Each hose port of a steering gearbox needs a replaceable sealing face for a 45° inverted-flare tube. The port is in an iron casting. Depths from its mouth:

- M16 × 1.5 thread to 12 mm
- a 10 mm bore from 15 to 19 mm, with a flat floor
- a 7 mm well below that, leading to the oil passage, which is drilled aslant through the mouth and notches one side of the floor, 1.3 mm out from the well

The tube nut squeezes the flare onto the part. It must seal at 100 bar and stay in the port when the hose is taken off. It passes 8 L/min of oil through a passage of 4.5 mm, which it should not choke. Two per gearbox, 6,000 a year.

The flare has to bed into something softer than itself, so the seat is brass C360, turned from bar in one chucking.

It is 7 mm long. The lower 5 mm is a cylinder of 10.05 mm, a 0.05 mm press fit in the 10 mm bore, so it stays when the hose comes off. A small lead at the bottom starts it straight. It rests on the floor round the well, which takes the tube nut's thrust; the passage's notch leaves about 26 mm² of floor under the seat. The bore's wall above is whole, so the press fit closes all round.

The cylinder stands 1 mm out of its bore. From there a cone of about 45° narrows to 6 mm across, facing the flare. The through hole is 5 mm, wider than the 4.5 mm passage behind it, and leaves a 0.5 mm rim at the cone's tip.

The part in OpenSCAD (millimetres):

```openscad
// Flare seat. Its foot is at z = 0, on the bore's floor 19 mm below the port's mouth; z points to the mouth.

$fn = 96;

PRESS = 0.05;
SEAT_D = 10;
SEAT_BORE = 5;

FLARE_SEAT = [[SEAT_D / 2 - 0.3, 0], [(SEAT_D + PRESS) / 2, 0.6], [(SEAT_D + PRESS) / 2, 5], [3, 7]]; // 45 degree cone

eps = 0.01;

module seat() {
    difference() {
        rotate_extrude()
            polygon(concat([[0, 0]], FLARE_SEAT, [[0, 7]]));
        translate([0, 0, -eps])
            cylinder(d = SEAT_BORE, h = 7 + 2 * eps);
    }
}

seat();
```
